A robot's pillar, a steel tube of 159 mm outside diameter with a 5 mm wall, needs a foot by which it bolts down and can be taken off again. The foot is fixed permanently under the tube's lower end. It lands on a flat pedestal top, 250 mm square, with eight M12 threads 20 mm deep on a 200 mm circle, the first 22.5 degrees from the square's axis, and a 140 mm hole in the middle. Three cables up to 8 mm thick pass through with their plugs. The screws are M12 x 40 cap screws, with 18 mm heads, driven from above by a hand key. Worst load is a tipping moment of 1.2 kN m. The rim is at shin height, where people walk by. We build 20 a year.

A flat ring under the tube does this, lasered from 20 mm S235 and welded on. With M12 x 40 screws, 20 mm of plate leaves exactly 20 mm of thread below.

The 200 mm screw circle puts the inner edge of each 18 mm head 91 mm from the axis, and the tube's skin is at 79.5 mm. That leaves 11.5 mm for the weld and the key. Outside, I make the ring 236 mm across: 9 mm of plate beyond the heads, and still 7 mm inside the pedestal's flat sides.

The bore is 140 mm, like the hole below it. The tube's own bore is 149 mm, so its whole wall stands on the ring. Tipping pulls the worst screw with 4 x 1,200 / (8 x 0.2) = 3 kN, little for an M12. The holes are drilled 13.5 mm, and the upper rim has a milled 0.5 mm chamfer for the sake of shins.

The part in build123d (millimetres):

```python
"""Pillar foot."""

import math
from collections import namedtuple
from build123d import *

TAP_DRILL = {2.5: 2.05, 3: 2.5, 4: 3.3, 5: 4.2, 6: 5, 8: 6.8, 10: 8.5, 12: 10.2}
CLEAR = {2.5: 2.9, 3: 3.4, 4: 4.5, 5: 5.5, 6: 6.6, 8: 9, 10: 11, 12: 13.5}
COUNTERBORE = {3: 6, 4: 8, 8: 14.5}
EDGE = 0.5  # lead-in chamfer, and the break of an edge that a hand meets
PLATE_T = 20
FOOT_D = 236
FOOT_BORE = 140
FOOT_PCD = 200
FOOT_SCREWS = 8
Holes = namedtuple("Holes", "face at d depth through tap ream bore sink", defaults=(False, 0, False, None, 0))
MAX = (Align.CENTER, Align.CENTER, Align.MAX)


def polar(r, angle):
    return r * math.cos(math.radians(angle)), r * math.sin(math.radians(angle))


def circle(pcd, count, start=None):
    start = 180 / count if start is None else start
    return [polar(pcd / 2, start + 360 * k / count) for k in range(count)]


def top(z):
    return Plane.XY.offset(z)


def clearance(face, at, m, depth, sunk=0):
    return Holes(face, at, CLEAR[m], depth, True, bore=(COUNTERBORE[m], sunk) if sunk else None)


def drill(*patterns):
    """Cuts hole patterns into the part that is being built."""
    for h in patterns:
        with Locations(h.face), Locations(*h.at):
            with Locations((0, 0, 1)):
                Cylinder(h.d / 2, h.depth + 1 + h.through, align=MAX, mode=Mode.SUBTRACT)
                if h.bore:
                    Cylinder(h.bore[0] / 2, h.bore[1] + 1, align=MAX, mode=Mode.SUBTRACT)
            if h.tap and not h.through:
                Cylinder(TAP_DRILL[h.d] / 2, h.depth + 3 * h.tap, align=MAX, mode=Mode.SUBTRACT)
            if h.sink:
                with Locations((0, 0, 1)):
                    Cone(h.d / 2, h.sink / 2 + 1, (h.sink - h.d) / 2 + 1, align=MAX, mode=Mode.SUBTRACT)


def outline(corners):
    """Corners (diameter, z) or (diameter, z, chamfer) as the points (radius, z) of a closed section."""
    points = []
    for k, (d, z, *cut) in enumerate(corners):
        here = Vector(d / 2, z)
        if not cut:
            points.append((here.X, here.Y))
            continue
        for other in (corners[k - 1], corners[(k + 1) % len(corners)]):
            p = here + (Vector(other[0] / 2, other[1]) - here).normalized() * cut[0]
            points.append((p.X, p.Y))
    return points


def section(corners, rounds=()):
    """A half section in the XZ plane; rounds are (number of the corner, radius)."""
    points = outline(corners)
    with BuildSketch(Plane.XZ) as sketch:
        Polygon(*points, align=None)
        for k, r in rounds:
            fillet(sketch.vertices().sort_by_distance((*points[k], 0))[0], r)
    return sketch.sketch


def turned(corners, *patterns):
    with BuildPart() as piece:
        revolve(section(corners), Axis.Z)
        drill(*patterns)
    return piece.part


FOOT_HOLES = [clearance(top(PLATE_T), circle(FOOT_PCD, FOOT_SCREWS), 12, PLATE_T)]

result = turned([(FOOT_BORE, 0), (FOOT_D, 0), (FOOT_D, PLATE_T, EDGE), (FOOT_BORE, PLATE_T)], *FOOT_HOLES)
```
